The grip of a joystick is a 35 mm ball in two parts. This is the upper one, the part the palm and fingers hold.

- Datum: the ball's centre. The lower part begins 7 mm below it. There it is 32.1 mm across and has a locating lip, 29 mm in outside diameter and 2.5 mm high.
- Inside, a 12.6 mm stud of the lower part rises to 4.5 mm below the centre.
- The joint is permanent and must not be felt by the fingers.
- Load: 150 N sideways at the centre.
- The outside must look like polished gold and be free of dents and sink marks. Sweaty hands hold it for hours.
- A light ball is wanted, because it is flicked to and fro.
- 20,000 a year.

A solid plastic ball would sink as it cools, and the gloss would show every hollow. So the ball is hollow, and this part is a shell 3 mm thick, moulded in ABS. It is spin-welded to the lower part, and then the whole ball is polished and metallised, which covers the joint.

The outside is a 17.5 mm sphere that ends 7.5 mm below the centre. The joint then lies under the ball's widest line, out of sight from above. The inside is a 14.5 mm sphere down to the centre. Below that a sphere would close in again and trap the core, so the wall opens outwards instead, with 1° of draft.

At the joint the bore is 29.2 mm, which slips over the 29 mm lip with 0.1 mm to spare all round. The wall there is 1.3 mm, a weld area of about 125 mm². A sideways load of 150 N gives 1.2 MPa of shear. It acts 7.25 mm above the joint, so it also bends it, with about 1.2 MPa. ABS bears some 40 MPa, so even a weld of half that strength holds easily.

The weld melts away about 0.5 mm of length. If the shell ended at 7 mm, where the lower part begins, the ball would come out that much too short, with a 0.2 mm step round the joint, too much for polishing alone. So the outer sphere and the drafted bore run on to 7.5 mm below the centre. The weld takes about half of the melt from each part and ends up about 7.25 mm below the centre, where both are 31.9 mm across and meet flush.

CAD program (CadQuery, mm):

```python
"""Ball top. Origin at the centre of the ball."""

from math import cos, radians, sin, sqrt, tan
import cadquery as cq

DRAFT = 1
BALL_D = 35
BALL_WALL = 3
BALL_SEAM = 7
WELD_MELT = 0.5  # extra length that the spin weld melts away


def lean(height, angle):
    return height * tan(radians(angle))


BALL_R, BALL_INSIDE = BALL_D / 2, BALL_D / 2 - BALL_WALL
RIM = BALL_SEAM + WELD_MELT

ball = (
    cq.Workplane("XZ")
    .moveTo(0, BALL_INSIDE)
    .lineTo(0, BALL_R)
    .threePointArc((BALL_R, 0), (sqrt(BALL_R**2 - RIM**2), -RIM))
    .lineTo(BALL_INSIDE + lean(RIM, DRAFT), -RIM)
    .lineTo(BALL_INSIDE, 0)
    .threePointArc(
        (BALL_INSIDE * cos(radians(45)), BALL_INSIDE * sin(radians(45))),
        (0, BALL_INSIDE),
    )
    .close()
    .revolve(360, (0, 0, 0), (0, 1, 0))
)

result = ball
```
